A small in-line vacuum filter is to hang beside a robot head's sheet housing, where a user can see and change it. From the housing's side face, the filter's axis lies 26.5 mm out and runs front to back. Its body, 20 mm across, lies in front of its shoulder, and its tube starts 32 mm in front of the shoulder; behind the shoulder is an M10 × 1 thread, 12 mm long, with a nut 16 mm across flats and 5 mm high. The housing has M3 threads 17 and 30 mm behind the shoulder, level with the axis. The filter weighs 14 g, but a hand may catch its tube and pull with 50 N. The head travels at 800 mm/s. 200 a year, in sight, indoors.

One face has to lie on the housing and one across the filter's axis, so an angle with a single bend is enough. It is laser-cut from DC01, 18 mm wide, deburred on all edges, bent and painted white.

The hand's pull sets the thickness. The tube starts 32 + 17 = 49 mm ahead of the first M3 screw and 26.5 mm out from the housing, so the lever is at most √(49² + 26.5²) = 55.7 mm. 50 N there gives 2,785 N mm; a 3 mm strip, less the screw's 3.4 mm hole, has 14.6 × 3² / 6 = 21.9 mm³, so it sees 127 MPa, against about 140 for this steel.

The outer leg has a 10.5 mm hole for the filter's thread. Bracket and nut take 8 of the thread's 12 mm. The hole's distance from the housing leaves 16.5 mm beside the filter's body, and room for a spanner on the nut. The other leg runs 36 mm back along the housing, past both M3 screws, which go in from the side.

The outer leg's free end is rounded to 9 mm about the hole, which keeps it 1 mm within the body's outline. Square corners would stand 2.7 mm outside the filter's body and could cut a hand as the head passes at 800 mm/s; the edges are deburred for the same reason.

CAD program (build123d, mm):

```python
"""Filter bracket, placed as on the head: the housing's side face is at x = 51.5, the filter's shoulder at y = 65 and its axis at z = 359; +x points away from the housing, +y to the back."""

from typing import NamedTuple
from build123d import *

UP = (0, 0, 1)
LEFT = (-1, 0, 0)
RIGHT = (1, 0, 0)
BACK = (0, 1, 0)
CUT = Mode.SUBTRACT
CLEARANCE = {3: 3.4, 4: 4.5, 5: 5.5, 6: 6.6}
COUNTERBORE = {3: 6.5, 4: 7.5, 5: 9.5, 6: 11}


class Screws(NamedTuple):
    """A pattern of screws: the way they point, the points under their heads, and the grip before the thread begins."""

    kind: str
    m: int
    length: int
    way: tuple
    at: list
    grip: float

    def moved(self, *places):
        way = tuple(round(v, 9) for v in (places[0] * Pos(self.way)).position - places[0].position)
        return self._replace(way=way, at=[tuple((place * Pos(p)).position) for place in places for p in self.at])


def pm(half, middle=0):
    return (middle - half, middle + half)


def grid(*axes):
    points = [()]
    for values in axes:
        points = [(*p, v) for p in points for v in (values if isinstance(values, (tuple, list)) else (values,))]
    return points


BRACKET_T = 3
Z_W = 100
SKIN_T = 1.5
HOUSING_X = Z_W / 2 + SKIN_T
FILTER_AT = (78, 65, 359)
FILTER_SCREWS = Screws("button", 3, 8, LEFT, grid(HOUSING_X + BRACKET_T, (82, 95), FILTER_AT[2]), BRACKET_T)
AXES = {"x": (Plane.YZ, RIGHT), "y": (Plane.XZ, BACK), "z": (Plane.XY, UP)}


def ends(span):
    return tuple(sorted(span)) if isinstance(span, tuple) else pm(span / 2)


def push(sketch, axis, span, mode):
    (plane, way), (start, end) = AXES[axis], ends(span)
    extrude(Pos(Vector(way) * start) * (plane * sketch), end - start, dir=way, mode=mode)


def outline(points):
    """A closed outline; a third number rounds that corner."""
    with BuildSketch() as sketch:
        Polygon(*[p[:2] for p in points], align=None)
        for p in points:
            if len(p) > 2:
                fillet(sketch.vertices().sort_by_distance((*p[:2], 0))[0], p[2])
    return sketch.sketch


def prism(axis, points, span, mode=Mode.ADD):
    push(outline(points), axis, span, mode)


def rod(axis, centres, d, span, mode=Mode.ADD):
    with BuildSketch() as sketch:
        with Locations(*centres):
            Circle(d / 2)
    push(sketch.sketch, axis, span, mode)


def turned(points, mode=Mode.ADD):
    revolve(Plane.XZ * outline(points), Axis.Z, mode=mode)


def folded(axis, path, t, r, span):
    """A strip with square bends of inner radius r. The path is one face; the metal lies to its left."""
    ways = [(Vector(b) - Vector(a)).normalized() for a, b in zip(path, path[1:])]
    near, far = [], []
    for p, before, after in zip(path, [ways[0], *ways], [*ways, ways[-1]]):
        turn = round(before.cross(after).Z)
        out = before + after if turn else before
        near.append((*p, r + t * (turn > 0))[:2 + abs(turn)])
        far.append((p[0] - out.Y * t, p[1] + out.X * t, r + t * (turn < 0))[:2 + abs(turn)])
    prism(axis, near + far[::-1], span)


def drilled(screws, profile):
    """One hole of this half section (radius, depth from under the head) for each screw."""
    with BuildPart() as tool:
        turned(profile)
    with Locations(*[Plane(origin=p, z_dir=screws.way) for p in screws.at]):
        add(tool.part, mode=CUT)


def clear(screws, sink=0):
    """Clearance holes, with the head's countersink or a counterbore so deep."""
    r, grip = CLEARANCE[screws.m] / 2, screws.grip
    mouth = [(r, 0), (0, 0)]
    if screws.kind == "sunk":
        mouth = [(r, 1.12 * screws.m - r), (1.12 * screws.m, 0), (0, 0)]
    elif sink:
        mouth = [(r, 0), (COUNTERBORE[screws.m] / 2, 0), (COUNTERBORE[screws.m] / 2, -sink), (0, -sink)]
    drilled(screws, [(0, grip), (r, grip), *mouth])


x, y, z = FILTER_AT
with BuildPart() as part:
    folded("z", [(HOUSING_X, y + 36), (HOUSING_X, y), (x, y)], BRACKET_T, BRACKET_T, pm(9, z))
    rod("y", [(x, z)], 18, (y, y + BRACKET_T))  # the round end stays within the filter's body; deburr all edges
    rod("y", [(x, z)], 10.5, (y, y + BRACKET_T), CUT)
    clear(FILTER_SCREWS)

result = part.part
```
